This cover closes the top of a toy robot's foot. Heights are from the floor, lengths from the ankle axis, which is 38 mm up. The sole's rim, 51 by 102 mm, lies at 9 mm. A lip stands on it round the heel, from 0.6 mm in front of the ankle, and reaches 12.5 mm; its inner face is 0.7 mm in from the rim's edge, and the cover must fit inside it. Four sleeves in the sole have seats at 8.2 mm: two 43 mm in front of the ankle, 15.5 mm either side of centre, and two 4 mm behind it, 19.8 mm either side. A gearbox 18.8 mm wide has its top at 28.4 mm from 35 mm in front to 21 mm behind, slopes down from there, and has a mast in the middle. It must not lift under 11 N. A 2 mm roller pin lies 48.5 mm in front, at 4 mm, and needs holding down. The shin, 37.6 mm wide, fills 31.5 mm in front to 17 mm behind and rocks 8° each way, with 17 mm discs on its sides. A decorative tread, 16.9 by 9.1 mm, lies on the instep with its middle 40.9 mm in front; the 2.2 mm peg under it, 43 mm in front, must stand free. 200,000 a year.

One ABS moulding both covers the foot and clamps what lies in it, so neither gearbox nor roller needs screws to hold it in the foot. It is drawn straight up, with 1.5 mm walls.

- **Shin opening:** 39.4 mm wide and 51.3 mm long, it leaves 0.9 mm at each side of the shin and more than 1 mm at front and rear for the rocking. Scallops down to 27.6 mm clear the discs, whose lowest point is at 29.5 mm.
- **Gearbox:** ribs 1.2 mm thick end at 28.6 mm, 0.2 mm above its top, near the front edge and 20 mm behind the ankle. They take the 11 N.
- **Roller pin:** two ribs reach down to 5.05 mm, just above the pin, and keep it in its seats.
- **Fastening:** four bosses, 5.2 mm across with 2.1 mm pilots, meet the sole's sleeves. The screws enter from below, out of sight.
- **Instep:** a recess 0.5 mm deep takes a decorative tread, and a 3 mm hole clears its peg.

CAD program (CadQuery, mm):

```python
"""Foot shell."""

import math
import cadquery as cq

WALL = 1.5
DRAFT = 1.2  # degrees, on the shells
SHUT_OFF = 3  # degrees, on the edges of notches, where the mould's cavity and core shut on each other
GATE_PEG_HOLE = 3
FOOT = [(19.5, -54.5, 16.5), (23.5, -49, 16.5), (24.4, -24, 16.5), (24.4, 14, 16.5), (19, 46, 16.5)]
INSTEP = [(17, -52.5, 18), (16.5, -47, 28.6), (21.5, -35, 35.3), (22.8, -12, 34.3), (22.8, 14, 33), (17.5, 38, 29.5), (18, 45, 19), (21.5, -46, 18)]


def both_x(corners):
    return [(s * x, y, z) for x, y, z in corners for s in (1, -1)]


def flipped(corners, side):
    return [(side * x, y, z) for x, y, z in corners]


def ring(flat, normal):
    """The convex outline of points that lie in one plane."""
    line = [max(flat, key=lambda p: (p - flat[0]).Length)]
    while True:
        here, best = line[-1], None
        for p in flat:
            if p is here:
                continue
            if best is None:
                best = p
                continue
            turn = normal.dot((best - here).cross(p - here))
            if turn < -1e-7 or (turn < 1e-7 and (p - here).Length > (best - here).Length):
                best = p
        if best is line[0]:
            return line
        line.append(best)


def convex(points):
    """The convex solid that spans the points."""
    sides = {}
    for i, a in enumerate(points):
        for j, b in enumerate(points[:i]):
            for c in points[:j]:
                normal = (b - a).cross(c - a)
                if normal.Length < 1e-6:
                    continue
                normal = normal.normalized()
                heights = [normal.dot(p - a) for p in points]
                if min(heights) < -1e-6 and max(heights) > 1e-6:
                    continue
                sides.setdefault(tuple(k for k, h in enumerate(heights) if abs(h) < 1e-6), normal)
    faces = [
        cq.Face.makeFromWires(cq.Wire.makePolygon(ring([points[k] for k in side], normal), close=True))
        for side, normal in sides.items()
    ]
    return cq.Solid.makeSolid(cq.Shell.makeShell(faces))


def faceted(corners, r, inset=0, parting=0):
    """The upper half of a faceted body with edges of radius r, drafted from its parting plane; with inset, the room inside it."""
    xs, ys, zs = zip(*corners)
    top = max(zs) - parting
    mid_x, mid_y = (min(xs) + max(xs)) / 2, (min(ys) + max(ys)) / 2
    span_x, span_y = (max(xs) - min(xs)) / 2, (max(ys) - min(ys)) / 2
    apex = max(min(span_x, span_y) - r, 1) / math.tan(math.radians(DRAFT))
    centres = []  # of the corner balls
    for x, y, z in corners:
        u, v = (x - mid_x) * (1 - r / span_x), (y - mid_y) * (1 - r / span_y)
        up = (z - parting) * (1 - r / top)
        spread = (apex + r / 10) / (apex - up)
        centres.append(cq.Vector(mid_x + u * spread, mid_y + v * spread, parting - r / 10))
        centres.append(cq.Vector(mid_x + u, mid_y + v, parting + up))
    rounded = convex(centres).shell([], r - inset, 1e-7)
    skin = max(rounded.Shells(), key=lambda shell: shell.Area())
    return cq.Workplane(obj=cq.Solid.makeSolid(skin))


def prism(x0, x1, y0, y1, z0, z1, draft, r=0):
    """A rectangle with corners of radius r, drawn from z0 up to z1, and growing by its draft as it goes."""
    wide, long = abs(x1 - x0), abs(y1 - y0)
    by = (z1 - z0) * math.tan(math.radians(draft))
    low = cq.Sketch().rect(wide, long)
    high = cq.Sketch().rect(wide + 2 * by, long + 2 * by)
    if r:
        low = low.vertices().fillet(r)
        high = high.vertices().fillet(r + by)
    return (
        cq.Workplane("XY", origin=((x0 + x1) / 2, (y0 + y1) / 2, z0))
        .placeSketch(low, high.moved(cq.Location(cq.Vector(0, 0, z1 - z0))))
        .loft(ruled=True)
    )


def peg(x, y, z0, z1, d, draft):
    """A round of d at z0 that grows by its draft toward z1."""
    r_end = d / 2 + (z1 - z0) * math.tan(math.radians(draft))
    return cq.Workplane(obj=cq.Solid.makeCone(d / 2, r_end, z1 - z0, cq.Vector(x, y, z0), cq.Vector(0, 0, 1)))


def stroke(line, wide):
    """The outline of a band along a line of points."""
    sides = []
    for k, p in enumerate(line):
        normals = [cq.Vector(b[1] - a[1], a[0] - b[0], 0).normalized() for a, b in zip(line[max(k - 1, 0):], line[max(k, 1):k + 2])]
        sides.append((cq.Vector(p[0], p[1], 0), (normals[0] + normals[-1]) * (wide / 2 / (1 + normals[0].dot(normals[-1])))))
    return [((p + n).x, (p + n).y) for p, n in sides] + [((p - n).x, (p - n).y) for p, n in sides[::-1]]


PILOT = 2.1
BOSS_D = 5.2

SOLE_TOP = 9
FOOT_FLAP = [(25, -41, 17), (24.9, -27, 26.5), (24.9, -8, 27), (25.1, -5, 17), (18, -41, 17), (18, -27, 26.5), (18, -6, 27)]
TOE_PAD = [(10, -53.8, 17), (17.5, -53.6, 17), (10, -48, 29.3), (17, -47.6, 29), (10, -41, 33), (19.3, -41, 32.8)]
TREAD = [(-8.6, -45.6), (8.6, -45.6), (8.6, -36.2), (-8.6, -36.2)]
TREAD_PEG, TREAD_PEG_END = (0, -43), 28
FOOT_SCREWS = [(s * x, y, 0.8) for s in (1, -1) for x, y in ((15.5, -43), (19.8, 4))]
ROLLER_D = 8
ROLLER_AT = (-48.5, ROLLER_D / 2)
BOX_TOP = 28.4


def instep(inset=0):
    return faceted(both_x(INSTEP), 2.4, inset, SOLE_TOP)


skin, (roller, _) = instep(), ROLLER_AT
ribs = [
    *(prism(s * 5, s * 9, -34.9, -33.7, BOX_TOP + 0.2, 40, 0.6) for s in (1, -1)),
    prism(-8, 8, 20, 21.2, BOX_TOP + 0.2, 40, 0.6),  # hold the gearbox down
    *(prism(s * 21, s * 24, 3.4, 4.6, SOLE_TOP + 1, 33, 0.55) for s in (1, -1)),
    *(prism(s * 4.6, s * 7.6, roller - 0.75, roller + 0.75, ROLLER_D / 2 + 1.05, 35, 0.55) for s in (1, -1)),  # and the roller's pin
]

foot = faceted(both_x(FOOT), 2.2, 0, SOLE_TOP).union(skin)
for corners in (FOOT_FLAP, TOE_PAD):
    for s in (1, -1):
        foot = foot.union(faceted(flipped(corners, s), 1.2, 0, SOLE_TOP))

# studs
for s in (1, -1):
    foot = foot.union(
        cq.Workplane("XZ", origin=(s * 13.6, -44, 0))
        .polyline([(0, 29), (1.7, 29), (1.6, 32), (0.9, 32.6), (0, 32.7)])
        .close()
        .revolve(360, (0, 0, 0), (0, 1, 0))
    )

# recesses and panel lines, 0.5 deep in the skin
groove = stroke([(10.2, -40.4), (10.2, -38), (14.5, -34.4)], 0.7)
recesses = (
    cq.Workplane("XY", origin=(0, 0, 25))
    .polyline(TREAD).close()
    .polyline(groove).close()
    .polyline([(-x, y) for x, y in groove]).close()
    .extrude(20)
    .cut(skin.translate((0, 0, -0.5)))
)
foot = foot.cut(recesses)

# the bosses and ribs that stand in the room
fittings = ribs[0]
for rib in ribs[1:]:
    fittings = fittings.union(rib)
for x, y, seat in FOOT_SCREWS:
    h = SOLE_TOP - seat
    boss = peg(x, y, h, SOLE_TOP + 25, BOSS_D, 0.6).cut(peg(x, y, h - 0.1, h + 17, PILOT, -0.55))
    fittings = fittings.union(boss)

# a half shell: the outside less its room, and all that lies behind the parting plane
room = faceted(both_x(FOOT), 2.2, WALL, SOLE_TOP).union(instep(WALL))
far = cq.Workplane("XY", origin=(0, 0, SOLE_TOP - 200)).box(800, 800, 200, centered=(True, True, False))
foot = foot.cut(room.cut(fittings)).cut(far).union(fittings.intersect(far))

# the well in which the shin swings, and the scallops under the ankle discs
foot = foot.cut(prism(-19.7, 19.7, -32.7, 18.6, 27.6, 45, SHUT_OFF, 1.5))
foot = foot.cut(
    cq.Workplane("YZ")
    .polyline([(-33.6, 45), (-32.9, 33.2), (-20.5, 33.2), (-9, 27.6), (9, 27.6), (15.5, 32.6), (17.5, 32.6), (18.2, 45)])
    .close()
    .extrude(30, both=True)
)

foot = foot.cut(
    cq.Workplane("XY", origin=(*TREAD_PEG, TREAD_PEG_END - 1))
    .circle(GATE_PEG_HOLE / 2)
    .extrude(35 - (TREAD_PEG_END - 1))
)
for s in (1, -1):
    foot = foot.cut(prism(s * 24, s * 27, -3.4, -0.8, 8, 20, 1))

result = foot
```
